The centring vise of an engraver has two jaws, and each needs a top that grips the tag. Two tops are needed a year.

- Jaw: its top face is 75 × 20 mm and 30 mm above the deck, with two M4 threads 48 mm apart, 10 mm from its outer face.
- Between them, on the same line, a 14 mm bore holds a loose nut. The top must keep it in.
- With the vise closed, the jaws' inner faces are still 46 mm apart, because the spindle's support stands between them, 20 mm high. The tops must then meet.
- Tags are 1 to 4 mm thick and up to 65 mm long. They must lie level and stand above everything beside them, as the engraving point runs across their edges.
- Loads: 400 N of clamping, about 1900 N when a hand puts its full 4.5 N m on the vise's lever, and 12 N down from the tool.

To meet over the support, each plate must reach 23 mm beyond its jaw: 20 + 23 = 43 mm long, and as wide as the jaw, 75 mm.

The tag lies on a ledge along the inner edge, 1.5 mm wide and 0.8 mm deep. A 1 mm tag then stands 0.2 mm proud, and the point can run off it freely. The step behind the ledge pushes on the tag: at a hand's full force, 1900 N over 0.8 × 65 mm is 37 MPa, and on a tag only 20 mm long it is 119 MPa. 6061-T6 yields at about 240 MPa, so it takes both without a mark.

The plate is 5 mm thick. That leaves 2.8 mm below the countersinks of its two M4 screws, whose heads would otherwise stand in the tool's way. The 12 N on the overhang bends it by about a thousandth of a millimetre. The flat underside closes the nut's bore.

I mill ledge and countersinks from above, then face the plate to thickness.

The model, in CadQuery:

```python
"""Jaw plate."""

import cadquery as cq

SIDES = (-1, 1)
CLEAR = {2: 2.4, 2.5: 2.9, 3: 3.4, 4: 4.5, 5: 5.5}
SINK = {4: 8.96}
JAW_W = 75
JAW_L = 20
JAW_H = 30
JAW_PLATE_L = 43
JAW_PLATE_T = 5
JAW_SCREWS = 48
LEDGE_W, LEDGE_DEEP = 1.5, 0.8  # a tag lies on the ledges of the jaw plates

JAW_PLATE_HOLES = [(s * JAW_SCREWS / 2, JAW_L / 2) for s in SIDES]

ledge = (
    cq.Workplane("XY", origin=(0, JAW_PLATE_L - LEDGE_W, JAW_H + JAW_PLATE_T - LEDGE_DEEP))
    .box(JAW_W, LEDGE_W, LEDGE_DEEP, centered=(True, False, False))
)

plate = (
    cq.Workplane("XY", origin=(0, 0, JAW_H))
    .box(JAW_W, JAW_PLATE_L, JAW_PLATE_T, centered=(True, False, False))
    .edges("|Z")
    .fillet(0.5)
    .cut(ledge)
    .faces(">Z")
    .workplane(origin=(0, 0, 0))
    .pushPoints(JAW_PLATE_HOLES)
    .cskHole(CLEAR[4], SINK[4], 90)
)

result = plate
```
